- Pulls a blind's endless bead chain: 6 mm pitch, acetal beads 3.6 to 4.5 mm, cord 1.4 mm. The owner lays the loop in from the front. One turn moves 96 mm.
- Datum: shaft axis and the chain's plane; forward is positive; mm.
- Shaft: Ø5.96 with two flats 4.4 apart from −3 forward; spigot Ø4.3 from 4.45 to 5.65, where a Ø9 washer closes it.
- Behind: a floor at −3.4. Around the lower half: a guard wall of radius 20, which beads must not slip past.
- Above: a fixed nylon blade 1.3 thick in the chain's plane, reaching in to radius 12.75, lifts the beads out. Its side fences, as deep as the wheel, come in to radius 17.2.
- Chain force 27.5 N, 45 N at a stall; 30 rpm; the wheel must not go on back to front.
- 50,000 a year.

Ninety-six millimetres a turn at 6 mm pitch makes 16 pockets, on a pitch radius of 15.28 mm. Each pocket is 4.6 mm wide, for the largest bead, and runs right through from back to front, so the loop drops in. The pockets' centres lie at 15 mm with flanks flared by 15°; a slightly short chain then finds its own circle and doesn't wedge.

The teeth reach 16.9 mm. A 3.6 mm bead riding on their tips sinks 0.24 mm into the groove between them, so it needs 16.9 + 1.56 + 1.8 = 20.26 mm, which the guard doesn't give it. With teeth to 16.6 mm it would need only 19.96 mm and could slip past, with 0.04 mm to spare. The fences stay 0.3 mm clear. With the cord laid on the tips, a 4.5 mm bead reaches 16.9 + 0.7 + 2.25 = 19.85 mm, still inside the guard.

A groove 1.8 mm wide takes cord and blade. Its floor, at 12.5 mm, is 0.2 mm below the pockets' floors, so the blade can reach down almost to those floors.

Acetal slides well on the nylon blade. On the beads, which are acetal too, it rubs harder and can squeak, but they slide little in their pockets. The mould parts at the groove, which two flat slides form. A 2 mm web with eight ribs joins rim and hub without thick sections.

The bore has flats 4.5 mm apart. A lip at the front passes only the spigot, so a reversed sprocket won't seat.

The model, in FreeCAD:

```python
"""Sprocket. Drawn about the chain's plane. The pockets are open to the front, so that an endless chain is laid in over the teeth."""

import math
import FreeCAD as App
import Part
from FreeCAD import Vector

RIB = 1.2
CHAIN_Z = 24
POCKETS, POCKET_D, POCKET_FLANK = 16, 4.6, 15
POCKET_R = 15  # inside the pitch circle, so that a short chain finds its own circle on the flanks and does not wedge
GROOVE_R = 12.5  # below the pockets' floors, so that the fixed blade passes under the beads
SPROCKET_R, SPROCKET_T, SPROCKET_RIM_R, SPROCKET_HUB_D, SPROCKET_WEB, GROOVE_W, TOOTH_CHAMFER = 16.9, 6, 11, 10, 2, 1.8, 0.7  # the teeth reach so far that a 3.6 bead on their tips, sunk into the groove, does not pass the guard
HUB_FACE, HUB_LIP, HUB_LIP_D = 29.5, 0.9, 4.5
SHAFT_D = 5.96
SHAFT_FLAT = 2.2
AXIS = Vector(0, 0, 1)


def tan(degrees):
    return math.tan(math.radians(degrees))


back, hub_face = -SPROCKET_T / 2, HUB_FACE - CHAIN_Z
front = -back
r, mouth = POCKET_D / 2, POCKET_D / 2 * (1 + tan(POCKET_FLANK))
hub_r, hub_tip_r = SPROCKET_HUB_D / 2, SPROCKET_HUB_D / 2 - 0.2

# Half section of the wheel: radius, z
section = [
    (0, back),
    (hub_r, back),
    (hub_r, -SPROCKET_WEB / 2),
    (SPROCKET_RIM_R, -SPROCKET_WEB / 2),
    (SPROCKET_RIM_R, back),
    (SPROCKET_R, back),
    # Groove for the cord and the fixed blade
    (SPROCKET_R, -GROOVE_W / 2),
    (GROOVE_R, -GROOVE_W / 2),
    (GROOVE_R, GROOVE_W / 2),
    (SPROCKET_R, GROOVE_W / 2),
    (SPROCKET_R, front - TOOTH_CHAMFER),
    (SPROCKET_R - TOOTH_CHAMFER, front),
    # Web and hub
    (SPROCKET_RIM_R, front),
    (SPROCKET_RIM_R, SPROCKET_WEB / 2),
    (hub_r, SPROCKET_WEB / 2),
    (hub_r, front),
    (hub_tip_r + (hub_face - front) * tan(2), front),
    (hub_tip_r, hub_face),
    (0, hub_face),
]
points = [Vector(x, 0, z) for x, z in section]
sprocket = Part.Face(Part.makePolygon(points + points[:1])).revolve(Vector(0, 0, 0), AXIS, 360)

# Pockets
corners = [
    Vector(POCKET_R, -r, back),
    Vector(POCKET_R + r, -mouth, back),
    Vector(POCKET_R + r, mouth, back),
    Vector(POCKET_R, r, back),
]
floor = Part.Arc(corners[3], Vector(POCKET_R - r, 0, back), corners[0]).toShape()
flanks = [Part.makeLine(a, b) for a, b in zip(corners, corners[1:])]
pocket = Part.Face(Part.Wire(flanks + [floor])).extrude(Vector(0, 0, SPROCKET_T))
sprocket = sprocket.cut([pocket.rotated(Vector(0, 0, 0), AXIS, i * 360 / POCKETS) for i in range(POCKETS)])

# Spokes, each bar makes two
spoke_r = SPROCKET_RIM_R + 0.5
bar = Part.makeBox(2 * spoke_r, RIB, SPROCKET_T, Vector(-spoke_r, -RIB / 2, back))
sprocket = sprocket.multiFuse([bar.rotated(Vector(0, 0, 0), AXIS, i * 45) for i in range(4)]).removeSplitter()

# Bore for the flattened shaft, with a point midway on each flat, where the lip's hole touches it
bore_r, flat = SHAFT_D / 2 + 0.05, SHAFT_FLAT + 0.05
y = math.sqrt(bore_r**2 - flat**2)
bore = Part.Wire([
    Part.makeLine(Vector(flat, -y, back), Vector(flat, 0, back)),
    Part.makeLine(Vector(flat, 0, back), Vector(flat, y, back)),
    Part.Arc(Vector(flat, y, back), Vector(0, bore_r, back), Vector(-flat, y, back)).toShape(),
    Part.makeLine(Vector(-flat, y, back), Vector(-flat, 0, back)),
    Part.makeLine(Vector(-flat, 0, back), Vector(-flat, -y, back)),
    Part.Arc(Vector(-flat, -y, back), Vector(0, -bore_r, back), Vector(flat, -y, back)).toShape(),
])
sprocket = sprocket.cut(Part.Face(bore).extrude(Vector(0, 0, hub_face - HUB_LIP - back)))
# Only the shaft's spigot passes the lip, so the sprocket cannot go on back to front
sprocket = sprocket.cut(Part.makeCylinder(HUB_LIP_D / 2, HUB_LIP + 1, Vector(0, 0, hub_face - HUB_LIP)))

result = sprocket.removeSplitter()
Part.show(result)
```
